Inside the tail of a thin brass guitar body, a wooden stick that carries the strings' pull has to push against the end wall without denting it. This part goes between them.

Heights are below the body's top face. The end wall is flat for about 25 mm either side of centre and stands from 3.5 to 71.9 mm. Soldered flanges line it down to 9 mm and again from 66.4 mm, each standing up to 1 mm proud. The stick is 20 mm wide, reaches from 30.7 to 52 mm, and its end face stops 10 mm from the wall. It must not wander sideways. A 4 mm screw comes through the wall at 41 mm and draws the stick home.

The push is up to 850 N, permanent. The part has to go in through a round opening of 226 mm in the top. 300 a year.

Over the stick's end, 20 × 21.3 mm, 850 N is about 2 MPa, which maple takes across its grain. Wood also adds little weight and is easily bedded on the brass.

The block is 68.4 mm high, the full height of the wall, and 44 mm wide, so it stays on the flat part of the tail. It is 16 mm thick. A groove 6 mm deep leaves exactly the 10 mm needed between stick and wall. At 21 mm wide, it gives the stick 0.5 mm on each side and still keeps it from wandering.

Rebates 6 mm high and 1 mm deep at both ends make room for the soldered flanges, so the middle can lie against the wall itself. The screw gets a 4.8 mm clearance hole and bites only in the stick, which it can therefore pull tight.

It is routed from a planed board, rebates from one face and groove from the other. The groove runs out at both ends, so it has no inside corners to square.

CAD program (CadQuery, mm):

```python
"""Tail block. Lies on its gluing face, with a groove for the stick's end; its rebates bear on the flanges of top and back.

The origin is the middle of the gluing face, 37.7 mm below the body's top face; +x points down, to the body's back.
"""

import cadquery as cq

TAIL_CLEAR = 4.8
SHEET = 0.91
DEPTH, EDGE_R, FLANGE, SOLDER_GAP = 79.4, 3.5, 9, 0.08
ARCH = 4
SIDE_H = DEPTH - ARCH - 2 * EDGE_R
TAIL_SCREW_Z = -41
STICK_W = 20
BLOCK, BLOCK_WALL, GROOVE_W = (16, 44, SIDE_H), 10, STICK_W + 1
BLOCK_REBATE, BLOCK_HOLE = (FLANGE - EDGE_R + 0.5, SHEET + SOLDER_GAP), -EDGE_R - SIDE_H / 2 - TAIL_SCREW_Z

thick, wide, high = BLOCK
result = (
    cq.Workplane("XY")
    .box(high, wide, thick, centered=(True, True, False))
    .pushPoints([(-high / 2, 0), (high / 2, 0)])
    .rect(2 * BLOCK_REBATE[0], wide)
    .cutBlind(BLOCK_REBATE[1])
    .faces(">Z")
    .workplane(origin=(0, 0, thick))
    .rect(high, GROOVE_W)
    .cutBlind(BLOCK_WALL - thick)
    .pushPoints([(BLOCK_HOLE, 0)])
    .hole(TAIL_CLEAR)
)
```
